This piece props the right armrest of a ride's seat frame; 20 a year.

Armrest and lower rail are parallel 33.7 mm tubes that run fore and aft, 256 mm apart in a plane leaning outward 16° from upright. Datum is the point on the rail's axis where the prop starts. It ends on the armrest's axis, 175 mm further back. Both joints are welded, and so is a 33.7 mm rail that meets the prop halfway.

A side bar is screwed against the prop, its axis 88 mm along the prop from the datum. For every 100 mm square out from the plane, the bar runs 41 forward and 25 up the plane. Its M8 screw passes through in a 14 mm bush.

Someone climbing in may put 1 kN straight down on the armrest above the prop. The frame is in full view and is wiped down daily.

The prop leans between two parallel tubes and makes no triangle with them, so a load on the armrest bends it as well as pressing it. At worst it carries the 1 kN alone. Its top lies 175 mm behind its foot and 71 mm further out, which is a lever of 189 mm and a moment of 189 N m. A 33.7 x 2 mm tube has 199 mm² of section and a section modulus of 1490 mm³, so the foot sees 127 MPa from bending and 4 from the 0.8 kN along the prop, some 130 in all. 304 yields at about 205. Beside the bush it is about 100 MPa: the side bar is nearly level, so its hole lies where the bending stress is least. Strength sets the size as much as looks and welding: the next tube down, 26.9 x 2 mm, has a section modulus of 907 mm³ and would see some 213 MPa at the foot, which is past yield. The same 304 tube as its hosts gives even joints that polish to one surface.

The axes meet 310 mm apart. The tube is sawn 7 mm short of each axis and saddled to 34 mm, so it drops on both hosts with 0.3 mm of play. Running it right to the axes would only leave thin horns on the saddles.

The side bar's screw crosses the tube, and would flatten a 2 mm wall. A 14.2 mm hole through both walls takes the bush, drilled along the bar's own direction so that the bar seats squarely.

The part in build123d (millimetres):

```python
"""Cradle strut right."""

import math
from dataclasses import dataclass
from build123d import *

WELD_PLAY = 0.2  # of a boss in its drilled hole
TUBE_D, TUBE_WALL, NOTCH_PLAY = 33.7, 2, 0.3
RIM_Z, RIM_FRONT, RIM_FRONT_X, RIM_SIDE_Y, RIM_REAR, RIM_ANGLE, RIM_BEND = 490, 524, 180, 96, 396, 35, 100
DECK_T = 3
DECK_Z = RIM_Z + DECK_T
SKIRT_BEND = 150
LACING_D, LACING_WALL, LACING_IN, LACING_GAP = 16, 1.5, 10, 6  # the lacing rail stands off the rim, so that the lace passes round it; the cloth lies on its side corners
PED_X, PED_LIFT, PED_H, PED_BENDS, PED_WALL = 250, 4, 377, (110, 70), 4
PED_LOW = DECK_Z + PED_LIFT + TUBE_D / 2
PED_HIGH = PED_LOW + PED_H
PED_FRONT, PED_REAR, PED_LEG = (-56, -160), (340, 265), (-32, -138)  # y at the bottom and at the top
PED_RUNGS, PED_BOLTS = (194, 160), (0, 280)  # a bolt under each upright, so that the rails don't carry the tower in bending
BUSH_D = 14
BOSS_D = 20
CRADLE_Z, CRADLE_TILT, CRADLE_FRONT, CRADLE_BEND = PED_HIGH + TUBE_D, 16, -228, 100  # the bender needs a straight between the two bends
RAIL_REAR, ARMREST_REAR, ARMREST_H = 190, 394, 256  # heights in the side's own plane
STRUT_Y, MID_H, CRADLE_CROSS = (160, 335), 128, (-138, 160)
BALL = 60
STEM_D = 25
STEM_H = 84
BACK_LEAN, BACK_H, BACK_BEND = 18, 592, 160
MOUNT_BOLTS = (-88, -48, 72, 112)
ARM_Y, ARM_W, ARM_L, ARM_LEAN, ARM_RAKE, ARM_BENDS, ARM_RUNG = -88, 229, 886, 31, 15, (80, 64), 297  # its rung, its rings and its top lie parallel to the rim
SOCKET_H = 40
SOCKET_SCREW = 25
GUARD_D = 25
GUARD_WALL = 1.5
GUARD_OUT = 75
GUARD_BEND = 62
GUARD_SLANT = 12
FAN_AT = 742
BAR_ARM = 616
BAR_STRUT = 88
BAR_PLUG = 30
WING_D, WING_WALL, WING_BEND, WING_ROOT, WING_TIP = 30, 1.5, 50, (468, 62), [(672, 402), (682, 250)]
ROOT_TO = 32
ROOT_SCREW = 22
UP, ACROSS, BACK = Vector(0, 0, 1), Vector(1, 0, 0), Vector(0, 1, 0)
LOW = (Align.CENTER, Align.CENTER, Align.MIN)


def sin(degrees):
    return math.sin(math.radians(degrees))


def cos(degrees):
    return math.cos(math.radians(degrees))


def tan(degrees):
    return math.tan(math.radians(degrees))


def along(point, way):
    """A place whose z points that way."""
    return Location(Plane(Vector(point), z_dir=Vector(way)))


def other(v):
    """The same point or direction on the rider's other side."""
    return Vector(-Vector(v).X, Vector(v).Y, Vector(v).Z)


def frame(origin, x, y):
    """A plane along x, with its y as near to the given one as can be."""
    return Plane(Vector(origin), Vector(x).normalized(), Vector(x).cross(Vector(y)).normalized())


@dataclass
class Tube:
    """Round tube through corners, with a bend radius at each inner one. It is drawn in its plane's coordinates.
    Notches: (point, direction, diameter) of the tube that it sits on. Holes: (point, direction, d, through both walls)."""
    plane: Plane
    corners: list
    radii: tuple = ()
    notches: tuple = ()
    holes: tuple = ()
    d: float = TUBE_D
    wall: float = TUBE_WALL

    def own(self, p, direction=None):
        at = self.plane.to_local_coords(Vector(p))
        return at if direction is None else (at, self.plane.to_local_coords(Vector(p) + Vector(direction).normalized()) - at)

    def bends(self):
        """Start, middle, end, angle and radius of each bend."""
        points, found = [self.own(p) for p in self.corners], []
        for a, b, c, r in zip(points, points[1:], points[2:], self.radii):
            come, go = (b - a).normalized(), (c - b).normalized()
            angle = come.get_angle(go)
            reach = r * tan(angle / 2)
            found.append((b - come * reach, b + (go - come).normalized() * (r / cos(angle / 2) - r), b + go * reach, angle, r))
        return found


def tube_part(t):
    start, end = t.own(t.corners[0]), t.own(t.corners[-1])
    with BuildPart() as tube:
        with BuildLine() as path:
            at = start
            for a, middle, b, _, _ in t.bends():
                if (a - at).length > 0.01:
                    Line(at, a)
                ThreePointArc(a if (a - at).length > 0.01 else at, middle, b)
                at = b
            Line(at, end)
        with BuildSketch(Plane(start, x_dir=(0, 0, 1), z_dir=t.own(t.corners[1]) - start)):
            Circle(t.d / 2)
            Circle(t.d / 2 - t.wall, mode=Mode.SUBTRACT)
        sweep(path=path.wire())
        for p, direction, d in t.notches:
            with Locations(along(*t.own(p, direction))):
                Cylinder((d + NOTCH_PLAY) / 2, 3 * TUBE_D, mode=Mode.SUBTRACT)
        for p, direction, d, through in t.holes:
            with Locations(along(*t.own(p, direction))):
                Cylinder(d / 2, 1.4 * t.d if through else 0.7 * t.d, align=Align.CENTER if through else LOW, mode=Mode.SUBTRACT)
    return tube.part


def short_of(d, host=TUBE_D):
    """How far from its host's axis a notched tube ends, so that the notch has no knife edge."""
    return max(7, math.sqrt(max(host ** 2 - d ** 2, 0)) / 2 - 1.5)


def rung(a, b, hosts_a, hosts_b, d=TUBE_D, wall=TUBE_WALL, holes=(), ease=(0, 0)):
    """A straight tube between points on two other tubes' axes, notched to the hosts' directions. Ease: room for a host's bend."""
    run = (Vector(b) - Vector(a)).normalized()
    a, b = Vector(a) + run * ease[0], Vector(b) - run * ease[1]
    notches = [(p, h, TUBE_D) for p, hosts in ((a, hosts_a), (b, hosts_b)) for h in hosts]
    ends = [a + run * short_of(d) * bool(hosts_a), b - run * short_of(d) * bool(hosts_b)]
    return Tube(frame(a, run, notches[0][1]), ends, (), notches, holes, d, wall)


def stem():
    """Stands on a tube along y, and carries a ball."""
    top = STEM_H - math.sqrt((BALL / 2) ** 2 - (STEM_D / 2 - TUBE_WALL) ** 2)
    return rung((0, 0, 0), (top, 0, 0), [BACK], [], STEM_D)


RIM_SIDE_X = RIM_FRONT_X + (RIM_FRONT + RIM_SIDE_Y) * tan(RIM_ANGLE)
RIM = [(RIM_FRONT_X, -RIM_FRONT), (RIM_SIDE_X, RIM_SIDE_Y), (RIM_SIDE_X - (RIM_REAR - RIM_SIDE_Y) * tan(RIM_ANGLE), RIM_REAR)]
SIDES = (-90, -RIM_ANGLE, RIM_ANGLE, 90)  # which way each side of the deck faces
RIM_OFF = [x * cos(a) + y * sin(a) for (x, y), a in zip([RIM[0], *RIM], SIDES)]
RIM_WAY, RIM_NORMAL = Vector(sin(RIM_ANGLE), cos(RIM_ANGLE)), Vector(cos(RIM_ANGLE), -sin(RIM_ANGLE))


def meeting(a, b, p, q, z=0):
    """Where two sides meet that face a and b, and lie p and q from the centre."""
    return Vector((p * sin(b) - q * sin(a)) / sin(b - a), (q * cos(a) - p * cos(b)) / sin(b - a), z)


def half_outline(facings, offsets, z=0):
    """Front middle, corners and rear middle of the outline whose sides face those ways and lie so far from the centre."""
    return [Vector(0, -offsets[0], z), *[meeting(*corner, z) for corner in zip(facings, facings[1:], offsets, offsets[1:])], Vector(0, offsets[-1], z)]


LACING_OFF, LACING_BENDS, LACING_APART = [o - LACING_IN for o in RIM_OFF], [SKIRT_BEND - LACING_D / 2] * 3, (TUBE_D + LACING_D) / 2 + LACING_GAP
LACING_Z = RIM_Z - math.sqrt(LACING_APART ** 2 - LACING_IN ** 2)
PED_LEG_WAY = Vector(0, PED_LEG[1] - PED_LEG[0], PED_H)
PED_SIDE = [(PED_X, PED_FRONT[0], PED_LOW), (PED_X, PED_REAR[0], PED_LOW), (PED_X, PED_REAR[1], PED_HIGH), (PED_X, PED_FRONT[1], PED_HIGH)]
PED_RUNG_AT = [(PED_LEG[0], PED_LOW), (PED_LEG[1], PED_HIGH), (PED_RUNGS[0], PED_LOW), (PED_RUNGS[1], PED_HIGH)]
SIDE = frame((PED_X, 0, CRADLE_Z), BACK, (sin(CRADLE_TILT), 0, cos(CRADLE_TILT)))


def on_side(y, h):
    return SIDE.from_local_coords((y, h, 0))


def armrest(y):
    return on_side(y, ARMREST_H)


STRUT_FOOT, ELBOW = on_side(STRUT_Y[0], 0), armrest(STRUT_Y[1])
STRUT_WAY = (ELBOW - STRUT_FOOT).normalized()
BEND_INTO = CRADLE_FRONT + CRADLE_BEND - CRADLE_CROSS[0]  # the front cross tube meets the side a little way into its bend
BEND_ANGLE = math.degrees(math.asin(BEND_INTO / CRADLE_BEND))
CROSS_FRONT, CROSS_WAY = on_side(CRADLE_CROSS[0], CRADLE_BEND * (1 - cos(BEND_ANGLE))), BACK * cos(BEND_ANGLE) - SIDE.y_dir * sin(BEND_ANGLE)
BUSH_HOLE = BUSH_D + WELD_PLAY
CRADLE_BOLTS = [((PED_X, y, CRADLE_Z), UP, BUSH_HOLE, True) for y in MOUNT_BOLTS]
BACK_PLANE = frame((0, ELBOW.Y, ELBOW.Z), ACROSS, (0, sin(BACK_LEAN), cos(BACK_LEAN)))
BACK_TAPER = math.degrees(math.atan2(ELBOW.X, BACK_H - BACK_BEND) - math.asin(BACK_BEND / math.hypot(ELBOW.X, BACK_H - BACK_BEND)))
BACK_WAY, BACK_OUT = Vector(-sin(BACK_TAPER), cos(BACK_TAPER)), Vector(cos(BACK_TAPER), sin(BACK_TAPER))


def on_back(p):
    return BACK_PLANE.from_local_coords(Vector(p))


def hoop_at(h):
    return Vector(ELBOW.X - h * tan(BACK_TAPER), h)


WING = [hoop_at(WING_ROOT[0]), Vector(WING_TIP[0]), Vector(WING_TIP[1]), hoop_at(WING_ROOT[1])]
WING_EDGES = [(b - a).normalized() for a, b in zip(WING, WING[1:])]
WING_LEGS = {"Upper wing plug": (WING[0], WING_EDGES[0]), "Lower wing plug": (WING[3], -WING_EDGES[2])}
WING_BOLTS = [p + BACK_WAY * ROOT_SCREW * leg.dot(BACK_WAY) / leg.dot(BACK_OUT) for p, leg in WING_LEGS.values()]
ARM_UP = RIM_NORMAL * sin(ARM_LEAN) + UP * cos(ARM_LEAN)
ARM = frame((RIM_FRONT_X + (ARM_Y + RIM_FRONT) * tan(RIM_ANGLE), ARM_Y, RIM_Z), ARM_UP * sin(ARM_RAKE) - RIM_WAY * cos(ARM_RAKE), ARM_UP)


def on_arm(x, y, z=0):
    """x is forward."""
    return ARM.from_local_coords((x, y, z))


def arm_foot(leg):
    return on_arm(leg * ARM_W / 2, -leg * ARM_W / 2 * tan(ARM_RAKE))


GUARD_HALF = ARM_W / 2 / cos(ARM_RAKE)
BAR_FROM, BAR_TO = STRUT_FOOT + STRUT_WAY * BAR_STRUT, on_arm(-ARM_W / 2, BAR_ARM)
BAR_WAY = (BAR_TO - BAR_FROM).normalized()
ARM_SCREWS = [(arm_foot(leg) + ARM.y_dir * (SOCKET_H + SOCKET_SCREW), ARM.x_dir * leg) for leg in (1, -1)]
FAN_SCREWS = [(on_arm(leg * ARM_W / 2, FAN_AT), ARM.x_dir * leg) for leg in (1, -1)]


def cross_tube(p, *hosts, ease=0):
    return rung(p, other(p), hosts, [other(h) for h in hosts], ease=(ease, ease))


TUBES = {
    "Lacing rail": Tube(Plane.XY.offset(LACING_Z), half_outline(SIDES, LACING_OFF, LACING_Z), LACING_BENDS, d=LACING_D, wall=LACING_WALL),
    "Rim half": Tube(Plane.XY.offset(RIM_Z), half_outline(SIDES, RIM_OFF, RIM_Z), [RIM_BEND] * 3),
    "Pedestal side": Tube(frame(PED_SIDE[0], BACK, UP), PED_SIDE, PED_BENDS, wall=PED_WALL,
                          holes=[((PED_X, PED_BOLTS[0], PED_LOW), -UP, BOSS_D + WELD_PLAY, True)] + [((PED_X, y, PED_HIGH), UP, BUSH_HOLE, True) for y in MOUNT_BOLTS]),
    "Pedestal leg": rung((PED_X, PED_LEG[0], PED_LOW), (PED_X, PED_LEG[1], PED_HIGH), [BACK], [BACK]),
    "Front rung": cross_tube(Vector(PED_X, *PED_RUNG_AT[0]), BACK, PED_LEG_WAY),
    "Rear rung": cross_tube(Vector(PED_X, *PED_RUNG_AT[2]), BACK),
    "Cradle side": Tube(SIDE, [on_side(RAIL_REAR, 0), on_side(CRADLE_FRONT, 0), armrest(CRADLE_FRONT), armrest(ARMREST_REAR)], [CRADLE_BEND] * 2, holes=CRADLE_BOLTS),
    "Cradle strut": rung(STRUT_FOOT, ELBOW, [BACK], [BACK], holes=[(BAR_FROM, BAR_WAY, BUSH_HOLE, True)]),
    "Mid rail": rung(on_side(CRADLE_FRONT, MID_H), STRUT_FOOT + (ELBOW - STRUT_FOOT) * (MID_H / ARMREST_H), [SIDE.y_dir], [STRUT_WAY]),
    "Cradle front tube": cross_tube(CROSS_FRONT, CROSS_WAY, ease=0.4),
    "Cradle rear tube": cross_tube(on_side(CRADLE_CROSS[1], 0), BACK, STRUT_WAY),
    "Elbow tube": cross_tube(armrest(ARMREST_REAR - TUBE_D / 2 - 2), BACK),
    "Back hoop": Tube(BACK_PLANE, [on_back(p) for p in (hoop_at(8), hoop_at(ELBOW.X / tan(BACK_TAPER)), other(hoop_at(8)))], [BACK_BEND],
                      [(ELBOW, BACK, TUBE_D), (other(ELBOW), BACK, TUBE_D)],
                      [(on_back(flip(p)), on_back(flip(BACK_OUT)) - BACK_PLANE.origin, BUSH_HOLE, True) for p in WING_BOLTS for flip in (Vector, other)]),
    "Ball stem": stem(),
    "Arm": Tube(ARM, [arm_foot(1) + ARM.y_dir * SOCKET_H, arm_foot(1) + ARM.y_dir * ARM_L, arm_foot(-1) + ARM.y_dir * ARM_L, arm_foot(-1) + ARM.y_dir * SOCKET_H], ARM_BENDS,
                holes=[(p, out, 6.6, False) for p, out in ARM_SCREWS] + [(p, out, BUSH_HOLE, True) for p, out in FAN_SCREWS]),
    "Arm rung": rung(arm_foot(1) + ARM.y_dir * ARM_RUNG, arm_foot(-1) + ARM.y_dir * ARM_RUNG, [ARM.y_dir], [ARM.y_dir]),
    "Fan guard": Tube(Plane.XY, [(s * (GUARD_HALF - y * tan(GUARD_SLANT)), y) for s, y in ((1, short_of(GUARD_D)), (1, GUARD_OUT), (-1, GUARD_OUT), (-1, short_of(GUARD_D)))], [GUARD_BEND] * 2,
                      [((s * GUARD_HALF, 0), (-sin(ARM_RAKE), 0, -cos(ARM_RAKE)), TUBE_D) for s in (1, -1)], d=GUARD_D, wall=GUARD_WALL),
    "Side bar": rung(BAR_FROM + BAR_WAY * BAR_PLUG, BAR_TO, [], [ARM.y_dir]),
    "Wing frame": Tube(BACK_PLANE, [on_back(p) for p in (WING[0] + WING_EDGES[0] * ROOT_TO, WING[1], WING[2], WING[3] - WING_EDGES[2] * ROOT_TO)], [WING_BEND] * 2, d=WING_D, wall=WING_WALL),
}


def make_cradle_strut_left():
    return tube_part(TUBES["Cradle strut"])


result = mirror(make_cradle_strut_left(), Plane.XY)
```
